A delivery robot watches the floor with a 70 g camera that must look 25 degrees downward, and this part holds it. It fixes to the rear of an upright steel flange, sharing the two M3 screws of another camera at ±22.5 mm; take the point midway between them on that rear face as datum. The flange ends 10 mm below the datum. The floor camera has M3 threads at ±22.5 mm in its top, midway between them 22.1 mm forward and 25.5 mm down. Free room is 6.7 mm behind the datum, 35 mm ahead of it below the flange, and 80 mm in width. Indoors, 2,000 a year.

The camera hangs ahead of the flange while the fixing is behind it, so the part has to pass under the flange's edge. One bent strip does that: an upright leg behind the flange, and a ledge that slopes forward and down at 25 degrees. The bend itself sets the camera's angle, so nothing needs adjusting.

It is 1.9 mm DC01, 61 mm wide, which leaves 8 mm beyond the screws' centres. The camera's top lies flat against the ledge's underside, and its screws come from above through 3.4 mm holes. Two more such holes in the upright leg take the shared screws, so the part needs no fixings of its own.

Even a 2 g jolt loads it with only 1.4 N. Laser cutting, one bend with 2 mm inside radius and zinc plating finish it.

CAD program (build123d, mm):

```python
"""Camera bracket. Hangs on the upper camera's screws, and tilts the lower camera toward the floor.

The origin is on the robot's axis at floor level, with -y forward and z up; the brief's datum lies at (0, -162.72, 850).
"""

import math
from build123d import *

LENS_Z = 850
CAMERA_Y = -165
FOIL = 1.21
THIN = 1.9
SHEET = 2.28
STOUT = 3.04
HEAVY = 3.42
BEND_R = {FOIL: 1.3, THIN: 2, SHEET: 2.5, STOUT: 3.5, HEAVY: 4}
CLEAR = {3: 3.4, 4: 4.5, 5: 5.5, 6: 6.6}
CAMERA, CAMERA_HOLES, CAMERA_TILT, CAMERA_KNEE = (90, 22, 22), 45, 25, (-173, 830)


def tan(angle):
    return math.tan(math.radians(angle))


def both(points):
    """The points, and their mirror images across x = 0."""
    return [(side * p[0], *p[1:]) for p in points for side in (1, -1)]


def holes(points, d, plane=Plane.XY, reach=20):
    """Cutters for holes through the sheet that lies at `plane`."""
    return [Solid.make_cylinder(d / 2, 2 * reach, Plane(plane.from_local_coords((*p[:2], -reach)), z_dir=plane.z_dir)) for p in points]


def bent(points, t):
    """The section of a bent sheet: the points run along one face, and the metal lies to their left."""
    face = [Vector(p) for p in points]
    ways = [(b - a).normalized() for a, b in zip(face, face[1:])]
    lefts = [Vector(-w.Y, w.X) for w in (ways[0], *ways, ways[-1])]
    back = [p + (a + b) * (t / (1 + a.dot(b))) for p, a, b in zip(face, lefts, lefts[1:])]
    with BuildSketch() as section:
        Polygon(*(tuple(p)[:2] for p in face + back[::-1]), align=None)
        for k in range(1, len(face) - 1):
            outer, inner = (face[k], back[k]) if ways[k - 1].cross(ways[k]).Z > 0 else (back[k], face[k])
            fillet(vertices().sort_by_distance(outer)[0], BEND_R[t] + t)
            fillet(vertices().sort_by_distance(inner)[0], BEND_R[t])
    return section.sketch


def front_plane(y):
    """A sketch plane at y whose coordinates are x and z; it looks to -y."""
    return Plane.XZ.offset(-y)


CAMERA_LEDGE = Location((0, *CAMERA_KNEE), (CAMERA_TILT, 0, 0)) * Pos(0, -2 - CAMERA[1] / 2, 0)  # on the bracket's underside
CAMERA_BACK = CAMERA_Y + SHEET + THIN

tip, corner = (CAMERA_LEDGE * Pos(0, -8, 0)).position, CAMERA_KNEE[1] + (CAMERA_BACK - CAMERA_KNEE[0]) * tan(CAMERA_TILT)
with BuildPart() as bracket:
    extrude(Plane.YZ * bent([(tip.Y, tip.Z), (CAMERA_BACK, corner), (CAMERA_BACK, LENS_Z + 7)], THIN), amount=CAMERA_HOLES / 2 + 8, both=True)
    add(holes(both([(CAMERA_HOLES / 2, LENS_Z)]), CLEAR[3], front_plane(CAMERA_BACK), 4), mode=Mode.SUBTRACT)
    add(holes(both([(CAMERA_HOLES / 2, 0)]), CLEAR[3], Plane(CAMERA_LEDGE), 4), mode=Mode.SUBTRACT)

result = bracket.part
```
